Every moving surface on our foam drone needs a lever for its pushrod. There are four on each aircraft, so 8,000 a year, and one design should serve all.

Put zero level with the hinge line and, at the ball, up to 1 mm behind it, with x along the span, y aft and z up. The wing's hinges run along x; the tail's are swept back 20° from it. The pushrod's ball link is fixed by an M2 screw along x, at y = 0, z = -21, so that the lever arm hardly changes as the surface swings. The ball's centre lies 4.5 mm to one side of the lever's middle plane. A stalled servo pulls or pushes it along y with 17 N.

The surface is foam, with a pocket underneath: 16.2 mm wide, from y = 5.9 to 20.1, with its ceiling at z = -3.2. A slot of 2.2 x 4.2 mm, centred at y = 13, leads up from it to a recess in the top skin at z = 3. There a washer, 8 mm square and 1.2 mm thick, with a hole of 2.3 x 4.3 mm, can be glued on. Nothing may rise past the washer's top face. The tail's surfaces are thinner: in the lever's middle plane their underside runs from z = -3.8 at y = 5.9 to z = -2.9 at y = 20.1, so their pocket fades out at about y = 16. At the pocket's inboard edge it fades out at y = 13.5, and the underside rises to z = -2.75.

The load is small, but it must not tear out of foam. So the horn spreads it over a foot below, and a post passes through the foam to the washer above. Foot and washer then grip the foam between them.

The foot is 16 mm wide, measures 14 x 1.4 mm at the lever's middle plane and fills the pocket's outline. On the tail it stands out below the skin, and glue must fill a gap above its last 4 mm, or 6.5 mm at its inboard edge, which grows to 0.52 mm at the rear corner there. The post, 2 x 4 mm, ends at z = 4.2, flush with the washer's top.

The blade is 2 mm thick. It starts 12 mm long at the foot and slants forward to an eye of 3.2 mm radius under the hinge line, with a 2.2 mm hole for the M2 screw. At the foot, 17 N on a 17 mm lever makes 289 N mm over 48 mm³, or 6 MPa. The ball's offset adds a twist of 17 x 4.5 = 77 N mm, about 11 MPa near the eye. Plain nylon stands both and bends before it breaks.

It is injection moulded. Blade and post share one plane, so the mould parts there, and a horn fits either side of the aircraft. But the foot reaches 8 mm into each half of the mould, and without draft it would drag along the steel all the way out. So the foot's faces and ends have 0.5°, narrowing away from that plane, which takes 0.07 mm off each at the foot's sides and leaves 13.86 x 1.26 mm there. Glue fills the 0.07 mm that this opens under the pocket's ceiling.

The model, in build123d:

```python
"""Control horn."""

from build123d import *

HORN_DROP = 21
HORN_POST = 13
HORN_FOOT = 8


def outline(points, radius=0.0, plane=Plane.XY):
    """A polygon with rounded corners; a third number is that corner's own radius."""
    area = sum(a[0] * b[1] - b[0] * a[1] for a, b in zip(points, [*points[1:], points[0]]))
    points = list(points) if area > 0 else list(points)[::-1]
    with BuildSketch(plane) as sketch:
        Polygon(*[p[:2] for p in points], align=None)
        for p in points:
            if r := (p[2] if len(p) > 2 else radius):
                fillet(sketch.vertices().sort_by_distance((p[0], p[1], 0))[0], r)
    return sketch.sketch


def rect(u0, u1, v0, v1, radius=0.0, plane=Plane.XY):
    return outline([(u0, v0), (u1, v0), (u1, v1), (u0, v1)], radius, plane)


def across(x):
    """The plane at that x; its axes are y and z."""
    return Plane.YZ.offset(x)


def prism(sketch, amount, taper=0.0):
    with BuildPart() as tool:
        extrude(sketch, amount, taper=taper)
    return tool.part


with BuildPart() as horn:
    with BuildSketch(across(0)):
        with BuildLine():
            Polyline((7, -4), (19, -4))
            CenterArc((0, -HORN_DROP), 3.2, 0, 360)
        make_hull()
        with Locations((HORN_POST, -0.1)):
            Rectangle(4, 8.6)
        with Locations((0, -HORN_DROP)):
            Circle(1.1, mode=Mode.SUBTRACT)
    extrude(amount=1, both=True)
    # the foot, with 0.5° of draft each way from the mould's parting plane
    add([prism(rect(6, 20, -4.6, -3.2, plane=across(0)), side * HORN_FOOT, 0.5) for side in (1, -1)])

result = horn.part
```
